- Lines the hollow shaft of a robot joint, guards the cables from the spinning rotor and carries the output's angle to an encoder at the rear.
- Datum: rear face of the output hub; distances run to the rear.
- Hub: bore 25.0 mm, 14 mm long, ahead of the datum; it must turn this part without slip.
- Rotating seal: bore 26 mm, from 27 to 31 mm, at up to 3,200 rpm; grease on one side.
- Rotor: bore 27 mm, from 32 to 143 mm.
- Circuit board: hole 27 mm, from 147 to 148.6 mm.
- Encoder ring: bore 25.5 mm, from 150 to 156 mm, held by a set screw.
- Ball bearing: bore 25 mm, from 156.6 to 160.6 mm.
- Cables and their plugs need 20 mm clear. Load: only seal and bearing drag.
- 2,000 a year.

The space between cables and rotor is narrow: 20 mm must stay clear inside, and the rotor's bore is 27 mm. Drawn 304 tube, 26 mm outside and 22 mm inside, fits with 0.5 mm of air round it. It doesn't rust under the seal, and only its ends need turning.

The front is turned to 25.04 mm and pressed 14 mm deep into the hub with 0.04 mm of interference. The step behind it stops against the hub's face and sets the length.

The seal runs on the full 26 mm diameter at up to 4.4 m/s (π x 0.026 x 3,200 / 60), so the tube is polished. Polish alone isn't enough: above 4 m/s a seal's track should have about 55 HRC, and drawn 304 seldom passes 30. Bare, it would wear to a groove and let grease through to the rotor and the circuit board. So from 25 to 33 mm behind the hub, 2 mm past the seal on each side, the tube is ground down to 25.9 mm and plated with hard chrome of over 60 HRC, which is then ground and polished flush at 26 mm. That leaves the chrome 0.05 mm thick. The program cuts the recess; the chrome that fills it isn't drawn. At the rear, 25.46 mm takes the encoder ring, and 25.01 mm takes the bearing, which keeps the ring running true. The seats step down toward the rear, so board and ring slide on in that order, and the bearing is pressed on last, with 0.01 mm of interference. The tube is 174.6 mm long, and both mouths are chamfered for the cables.

CAD program (FreeCAD, mm):

```python
"""Large cable tube. The brief's datum, the hub's rear face, lies at z = 58; the brief's distances run from there toward -Z."""

import FreeCAD as App
import Part
from FreeCAD import Vector

PLAY = 0.04
LEAD_IN = 0.5

# One size of joint unit. Z points to the output; z = 0 is the housing's shoulder.
gear_h = 60
tooth_h = 17
flange_t = 7
stator_l = 38
tube_d = 26
tube_bore = 22
brake_l = 21
sensor_steps = (5, 6, 9)  # foot, neck, head

SENSOR_HUB = 6
SENSOR_PILOT = 3
BEARING_WIDTH = 7
SEAL_WIDTH = 4
CAP_T = 7
BRIM = 3
BOARD_T = 1.6
ENCODER_ROOM = 11
TUBE_BEARING_WIDTH = 4
TUBE_PRESS = 0.04
CHROME, TRACK_MARGIN = 0.05, 2  # thickness of the hard chrome under the seal, and how far it reaches past the seal on each side
BRACKET_POST = 8

# Where the parts of a unit lie along its axis. The wave generator sits on the shaft from cam to nose.
gear = flange_t + gear_h
bearing = flange_t + BRIM - SEAL_WIDTH - 2
cam = flange_t + BRIM + 2
nose = cam + tooth_h - 3
stator = bearing - BEARING_WIDTH - 2
case_end = stator - stator_l - 7
brake_end = case_end - CAP_T - brake_l
board = brake_end - ENCODER_ROOM
carrier = board - BOARD_T - BRACKET_POST


def turned(points):
    """A solid of revolution about Z from the corners (radius, z) of its half section."""
    corners = [Vector(r, 0, z) for r, z in points]
    face = Part.Face(Part.makePolygon(corners + corners[:1]))
    return face.revolve(Vector(0, 0, 0), Vector(0, 0, 1), 360)


def ring_section(bore, outside, low, high):
    return [(bore / 2, low), (outside / 2, low), (outside / 2, high), (bore / 2, high)]


def tube_section():
    """Pressed into the torque sensor's hub in front; the rear end takes the output encoder ring and runs in a bearing."""
    r, hole = tube_d / 2, tube_bore / 2
    front, rear = gear + sensor_steps[0], carrier - TUBE_BEARING_WIDTH
    pressed, ring, journal = r - 0.5 + TUBE_PRESS / 2, (ring_bore() - PLAY) / 2, r - 0.495
    shoulder = gear - SENSOR_HUB - SENSOR_PILOT
    return [(hole, front - LEAD_IN), (hole + LEAD_IN, front),
            (pressed - 0.3, front), (pressed, front - 0.3),
            (pressed, shoulder), (r, shoulder), (r, board - 1), (ring, board - 2),
            (ring, carrier), (journal, carrier),
            (journal, rear + 0.3), (journal - 0.3, rear),
            (hole + LEAD_IN, rear), (hole, rear + LEAD_IN)]


def ring_bore():
    return tube_d - 0.5


def tube_groove():
    """The ground recess for the seal's track. The hard chrome that fills it, flush with the tube, isn't drawn."""
    low = nose + 1 - TRACK_MARGIN
    return ring_section(tube_d - 2 * CHROME, tube_d + 2, low, low + SEAL_WIDTH + 2 * TRACK_MARGIN)


result = turned(tube_section()).cut(turned(tube_groove()))
Part.show(result)
```
